The bearing rings, sleeves and motor magnet on the spindle of a small turbomolecular pump are clamped from the lower end by one nut. Distances are downward from the lower bearing's inner ring.
- Clamping force 3 kN, on an inner ring 8 mm inside and 12.5 mm outside. The shield and outer ring beside it stand still and must not be touched.
- Shaft: M6 thread from 0.5 to 7 mm, where the shaft ends. A 3 mm hexagon key in that end holds the shaft during tightening.
- Tool room: 18.5 mm across down to 3.6 mm, 26.5 mm beyond.
- A fixed cover lies at 8 mm.
- It turns at 60,000 rpm and must not unbalance the spindle or bend the shaft.
- The workshop undoes it to change bearings.
- Fore-vacuum: no zinc.
- 1,500 a year.

Clamping with 3 kN takes about 0.2 x 3,000 N x 0.006 m = 3.6 N m, so the nut needs proper flats. It has a 10 mm hexagon on its outer 4 mm, for a socket from below. The M6 hole goes right through, which lets the key reach the shaft through a hollow socket. Six equal flats also keep the nut in balance.

The 3 mm next to the bearing are a round collar, 11.5 mm across. It stays within the 12.5 mm inner ring and so off the shield. Inside its broken edge it bears on π/4 x (10.9² - 8²) = 43 mm², or 70 N/mm², which 304 stainless carries easily. That face must be square to the thread, because a tilted one would bend the shaft.

A length of 7 mm uses all the thread, ends level with the shaft and leaves 1 mm to the cover. Turned from bar, hexagon milled, it needs no plating. Low-outgassing thread locker on the M6 thread keeps it from working loose at speed. It must be a low-strength grade, so that the 3 mm key can still hold the shaft when the workshop undoes the nut.

CAD program (build123d, mm):

```python
"""Shaft nut. Clamps washer, inner rings, sleeves and magnet with 3 kN. Its hexagon takes a socket from below.
Drawn upside down: z = 0 is the face on the lower bearing's inner ring, and z points down in the pump."""

from build123d import *

EDGE = 0.3
COLLAR_D = 11.5
SHAFT_M = 6
NUT_L = 7
NUT_FLATS = 10
NUT_FLAT_L = 4


def half_section(*corners):
    """The face that is revolved about z. A corner is (diameter, z) or (diameter, z, chamfer)."""
    points, outline = [Vector(c[0] / 2, 0, c[1]) for c in corners], []
    for i, (corner, p) in enumerate(zip(corners, points)):
        neighbours = points[i - 1], points[(i + 1) % len(points)]
        outline += [p + (q - p).normalized() * corner[2] for q in neighbours] if corner[2:] else [p]
    return Face(Wire.make_polygon(outline))


with BuildPart() as nut:
    revolve(half_section((SHAFT_M, 0), (COLLAR_D, 0, EDGE), (COLLAR_D, NUT_L, EDGE), (SHAFT_M, NUT_L)), Axis.Z)
    with BuildSketch(Plane.XY.offset(NUT_L)):
        Circle(COLLAR_D)
        RegularPolygon(NUT_FLATS / 2, 6, major_radius=False, mode=Mode.SUBTRACT)
    extrude(amount=-NUT_FLAT_L, mode=Mode.SUBTRACT)

result = nut.part
```
